- Part: the closed lower end of a single-acting lift cylinder on a pallet truck. 300 a year.
- Datum: the axis of the foot pin, upward along the cylinder.
- Below: a pivot eye, 36 in diameter and 25 long, centred on the datum.
- Beside the eye: two fixed lugs, 30 apart, rounded at a radius of 20 about the foot pin.
- Above: the barrel, 65 outside, its lower end bored 50.6, standing at 46. The lowered piston rests on the cap at 51.
- Oil: a hose with an M12 x 1.5 face-sealed fitting arrives from the side at 35, and must feed the space under the piston.
- Pressure up to 110 bar on a 50 bore, so up to 21.6 kN down into the eye. At the top stop the same force pulls cap and barrel apart.
- Must not leak over years of indoor use.

Everything but the port and the neck's hollow end is round, so I turn the cap from S355 bar, which welds to both eye and barrel. A spigot 50.5 across and 5 high centres the barrel. Its end is the floor on which the piston lands.

For the weld at 46, the cap's rim has a bevel 5 deep and 3 high. A square rim would meet the 7.2 mm barrel wall flush, with no groove, and the port's flat later takes 2 mm off the weld. The barrel's end is still square, so I ask its designer for the same bevel there. With both, the weld carries 21.6 kN at 23 MPa, and 3 mm of its depth remain behind the flat.

Below the 65 mm body, a neck of 24 leads down to the eye. It carries 21.6 kN at 48 MPa and leaves room for a weld all round, ground flush at the eye's two ends, where the lugs stand only 2.5 off. A flat end at 18 would touch the round eye along one line and stand 4.6 off it at the flanks. So the neck is turned long, down to 13, and then milled hollow to the eye's radius of 18, and its whole section bears.

The fitting needs a flat face, so the body is milled 2 mm deep at the port, which gives a flat 22 wide. The M12 x 1.5 thread is 13 deep. A 6 mm hole runs on from it past the centre, and a second one comes down from the floor to meet it, so no plug is needed. Flat and port are cut after welding, which keeps the sealing face true.

CAD program (FreeCAD, mm):

```python
"""Cylinder cap."""

import FreeCAD as App
import Part
from FreeCAD import Vector

UP = Vector(0, 0, 1)
RIGHT = Vector(1, 0, 0)
BACK = Vector(0, 1, 0)
EYE_D = 36
BARREL_D = 65
BARREL_BORE = 50
CAP_Z, CAP_H, FLOOR_Z = 24, 22, 51  # above the foot pin
PORT_D, PORT_PITCH, PORT_THREAD, PORT_FACE = 12, 1.5, 13, 30.5  # port to ISO 9974, in a flat 22 wide


def section(profile):
    """Half the section of a round piece, from (diameter, z) points."""
    points = [Vector(d / 2, 0, z) for d, z in profile]
    return Part.Face(Part.makePolygon(points + points[:1]))


def drilled(piece, place, diameter, depth):
    """Blind holes that end in the drill's point."""
    profile = section([(0, 0), (diameter, 0), (diameter, -depth), (0, -depth - 0.3 * diameter)])
    bit = profile.revolve(Vector(0, 0, 0), UP, 360)
    return piece.cut(bit.transformed(place.toMatrix()))


PORT_Z, SEAM_Z = CAP_Z + CAP_H / 2, CAP_Z + CAP_H
RUN_OUT_D = BARREL_BORE + 0.6
NECK_END = 13  # as turned, before it is milled hollow
GROOVE_DEEP, GROOVE_H = 5, 3  # the cap's half of the weld groove
CAP = [(0, NECK_END), (24, NECK_END), (24, CAP_Z), (BARREL_D - 2, CAP_Z), (BARREL_D, CAP_Z + 1), (BARREL_D, SEAM_Z - GROOVE_H), (BARREL_D - 2 * GROOVE_DEEP, SEAM_Z),
       (RUN_OUT_D - 0.1, SEAM_Z), (RUN_OUT_D - 0.1, FLOOR_Z), (0, FLOOR_Z)]

cap = section(CAP).revolve(Vector(0, 0, 0), UP, 360)

# the neck's hollow end, which bears on the eye
cap = cap.cut(Part.makeCylinder(EYE_D / 2, 2 * BARREL_D, Vector(BARREL_D, 0, 0), -RIGHT))

# the flat that the fitting seals on
cap = cap.cut(Part.makeBox(BARREL_D, 2 * BARREL_D, 2 * FLOOR_Z, Vector(PORT_FACE, -BARREL_D, 0)))

port = App.Placement(Vector(PORT_FACE, 0, PORT_Z), App.Rotation(BACK, UP, RIGHT, "ZXY"))
cap = cap.cut(Part.makeCylinder(PORT_D / 2, PORT_THREAD, port.Base, -RIGHT))
cap = drilled(cap, port, PORT_D - PORT_PITCH, PORT_THREAD + 2 * PORT_PITCH)
cap = drilled(cap, port, 6, PORT_FACE + 4)
cap = drilled(cap, App.Placement(Vector(0, 0, FLOOR_Z), App.Rotation()), 6, FLOOR_Z - PORT_Z)

result = cap.removeSplitter()
Part.show(result)
```
